- Drives one axis of a camera head from a geared stepper motor. Heights run from the motor plate.
- Wheel: 50 teeth, module 1.25, 20°, soft steel, from 11 to 21 mm up. Axes are 42.5 apart.
- A magnet ring of 58 lies on the wheel's axis, from 9 to 11 up.
- Motor shaft: 8 mm, ending 20.5 or 21 up, with a flat 3 from its centre.
- Torque: 4 N m, 6 at the peak, both ways.
- Play at the teeth should stay near 0.1° at the wheel.
- The pinion goes on once the motor is on its plate, and must come off again.
- Greased, in a closed room.
- 120 a year.

The axes fix the tooth count: 2 × 42.5 / 1.25 − 50 = 18, just enough to avoid undercut at 20°. At the peak, 6 N m on a pitch radius of 11.25 mm gives 533 N. Over the wheel's 10 mm that bends a tooth with about 140 N/mm², which C45 bears.

Each tooth here meets the wheel 2.8 times as often as a wheel tooth meets it, so these teeth are hardened. The blank is turned and hobbed, and the bore is ground last, because hardening moves it.

The teeth are 12 mm wide and overlap the wheel by 1 at each side, which forgives setting. They pass the magnet ring with 1 mm to spare. A hub of 18 × 9 on the plate side takes an M5 set screw on the shaft's flat. From hub to flat is 6 mm, so a 6 mm screw ends flush.

The model, in build123d:

```python
"""Pinion. Its set screw bears on the flat of the gearbox's shaft; z = 0 is the lower end of the teeth, 10 above the motor plate"""

import functools
from math import acos, cos, radians, sin, tan
from build123d import *

EDGE = 0.5
MODULE = 1.25
PINION_TEETH = 18
BACKLASH = 0.03
PINION_W, PINION_HUB_D, PINION_HUB_L = 12, 18, 9
STEPPER_SHAFT = 8
X, Y, Z = Vector(1, 0, 0), Vector(0, 1, 0), Vector(0, 0, 1)
HANGING = (Align.CENTER, Align.CENTER, Align.MAX)


def at(origin, z=Z, x=None):
    """A place whose own z, and x, point these ways."""
    z = Vector(z)
    return Location(Plane(origin, x_dir=x or (Y if abs(z.normalized().X) > 0.9 else X), z_dir=z))


def section(*corners):
    """Half the section of a round piece, on XZ: corners are (diameter, z) or (diameter, z, chamfer)."""
    places, points = [Vector(c[0] / 2, c[1]) for c in corners], []
    for k, (corner, here) in enumerate(zip(corners, places)):
        beside = (places[k - 1], places[(k + 1) % len(places)])
        points += [here + (other - here).normalized() * corner[2] for other in beside] if len(corner) > 2 else [here]
    with BuildSketch(Plane.XZ) as sketch:
        Polygon(*points, align=None)
    return sketch.sketch


def toothed(teeth):
    """An involute spur wheel of 20 degrees, with a tooth on +x."""
    pitch = MODULE * teeth / 2
    base, tip, root = pitch * cos(radians(20)), pitch + MODULE, pitch - 1.25 * MODULE
    roll = lambda r: tan(acos(min(base / r, 1))) - acos(min(base / r, 1))
    half = lambda r: radians(90 / teeth) - BACKLASH / 2 / pitch + roll(pitch) - roll(r)
    polar = lambda r, a: (r * cos(a), r * sin(a))
    radii = [max(base, root) + (tip - max(base, root)) * f for f in (0, 0.15, 0.4, 0.7, 1)]
    with BuildSketch() as sketch:
        with BuildLine():
            for k in range(teeth):
                middle, step = radians(360 * k / teeth), radians(360 / teeth)
                for side in (-1, 1):
                    Spline([polar(r, middle + side * half(r)) for r in radii])
                    if base > root:
                        Line(polar(root, middle + side * half(base)), polar(base, middle + side * half(base)))
                ThreePointArc(*[polar(tip, middle + f * half(tip)) for f in (-1, 0, 1)])
                ThreePointArc(*[polar(root, middle + a) for a in (half(root), step / 2, step - half(root))])
        make_face()
    return sketch.sketch


@functools.cache
def drilled(d, depth, counterbore=0, sunk=0):
    """Cutter of a plain hole, downward from the origin, with a counterbore of that diameter, sunk so deep."""
    with BuildPart() as part:
        with Locations((0, 0, 1)):
            Cylinder(d / 2, depth + 1, align=HANGING)
            if counterbore:
                Cylinder(counterbore / 2, sunk + 1, align=HANGING)
    return part.part


def cut(cutter, places, z=0, down=True):
    """Takes the cutter from the piece being built, at places on the plane z (from above, or from below) or at full locations."""
    with Locations(*[p if isinstance(p, Location) else at((*p, z), Z if down else -Z) for p in places]):
        add(cutter, mode=Mode.SUBTRACT)


def radial(d, z, angles):
    """Places on a cylinder about z, looking outward."""
    return [Rot(0, 0, a) * at((d / 2, 0, z), X) for a in angles]


with BuildPart() as part:
    extrude(toothed(PINION_TEETH), PINION_W, dir=Z)
    revolve(section((0, -PINION_HUB_L), (PINION_HUB_D, -PINION_HUB_L, EDGE), (PINION_HUB_D, 0), (0, 0)), Axis.Z)
    cut(drilled(STEPPER_SHAFT, PINION_W + PINION_HUB_L), [(0, 0)], PINION_W)
    cut(drilled(5, PINION_HUB_D / 2), radial(PINION_HUB_D, -PINION_HUB_L / 2, [0]))

result = part.part
```
